- Closes the open end of a motor's rotor drum inside a sealed wheel hub, and carries one rotor bearing. It must keep gear grease from the brake and motor inside, and help to shed their heat.
- Datum: the drum's end face. "In" is into the drum.
- Drum: aluminium, bore 112, outside 124, six M3 threads evenly on a 118 circle. Midway between them, six notches 8 wide, for the lugs of the brake's disc, cut the end face out to 119 across.
- Bearing: 35 x 47 x 7, sealed, from 1.5 in to 5.5 out. Its inner ring slides on a fixed axle.
- Brake, standing still: 100 across, begins 2 in.
- Hub cover, turning the other way: its wall is 5.5 out. Within a 52 bore, a retaining ring lies 8 out.
- Up to 1,540 rpm. The winding nearby may reach 140 °C.
- 1,200 a year.

There are only 7.5 mm between the brake and the cover's wall, and the bearing alone takes 7. So the bell is a thin disc with a small hub, 51 mm across, that dips into the cover's bore and stops 1.5 mm short of the retaining ring.

It is turned from 6061, which conducts heat well, and anodised black to radiate it. Spigot and bearing seat are cut in one chucking, so the bearing runs true to the drum. The spigot is 111.96 mm in the 112 bore and 1.5 long, which leaves 0.5 to the brake.

The flange is 2.5 mm thick. With low button heads on the M3 screws, about 1.3 mm remains to the cover. Flange sealant closes the joint.

Hot aluminium grows away from a steel ring, so a press fit would be lost. The seat is made 47.03 and the ring is bonded in, against a lip 1 mm thick.

The part in FreeCAD (millimetres):

```python
"""End bell. Shuts the drum, on flange sealant; its bearing floats on the axle's collar.

Z runs along the axle, into the drum; the drum's end face is at z = 36.
"""

from math import cos, radians, sin

import FreeCAD as App
import Part
from FreeCAD import Vector

CLEAR = {3: 3.4, 4: 4.5, 5: 5.5, 6: 6.6, 8: 9}  # clearance holes, ISO 273 medium
BEARINGS = {"6205": (25, 33.6, 52, 15), "6202": (15, 21.4, 35, 11), "6804": (20, 23.8, 32, 7), "6807": (35, 38.5, 47, 7)}
BELL_BEARING_Z = 30.5
DRUM_Z = 36
DRUM_BORE = 112
MOUTH_D = 124
BELL_T = 2.5
BELL_SCREW_R = 59
BELL_SCREWS = 6
SLIP = 0.04
SEATS = {size: BEARINGS[size][2] + fit for size, fit in {"6205": -0.04, "6202": -0.025, "6804": 0.03, "6807": 0.03}.items()}


def turned(points):
    """Half the section of a round piece, from (diameter, z) points, ready to revolve about Z."""
    corners = [Vector(d / 2, 0, z) for d, z in points]
    return Part.Face(Part.makePolygon(corners + corners[:1]))


def polar(radius, angle):
    return radius * cos(radians(angle)), radius * sin(radians(angle))


BELL_HOLES = [polar(BELL_SCREW_R, 360 * (k + 0.5) / BELL_SCREWS) for k in range(BELL_SCREWS)]
BELL_Z, BELL_END = BELL_BEARING_Z - 1, BELL_BEARING_Z + BEARINGS["6807"][3]
BELL_BACK = [(50, BELL_Z), (51, BELL_Z + 0.5), (51, DRUM_Z - BELL_T), (MOUTH_D, DRUM_Z - BELL_T)]
BELL_SPIGOT = [(DRUM_BORE - 0.6, BELL_END), (DRUM_BORE - SLIP, BELL_END - 0.3), (DRUM_BORE - SLIP, DRUM_Z), (MOUTH_D, DRUM_Z)]
BELL_INSIDE = [(48, BELL_END), (SEATS["6807"], BELL_END - 0.5), (SEATS["6807"], BELL_BEARING_Z), (43.5, BELL_BEARING_Z), (43.5, BELL_Z)]

bell = turned([*BELL_BACK, *BELL_SPIGOT[::-1], *BELL_INSIDE]).revolve(Vector(0, 0, 0), Vector(0, 0, 1), 360)
holes = [Part.makeCylinder(CLEAR[3] / 2, BELL_END - BELL_Z, Vector(x, y, BELL_Z)) for x, y in BELL_HOLES]
bell = bell.cut(holes)

result = bell
Part.show(result)
```
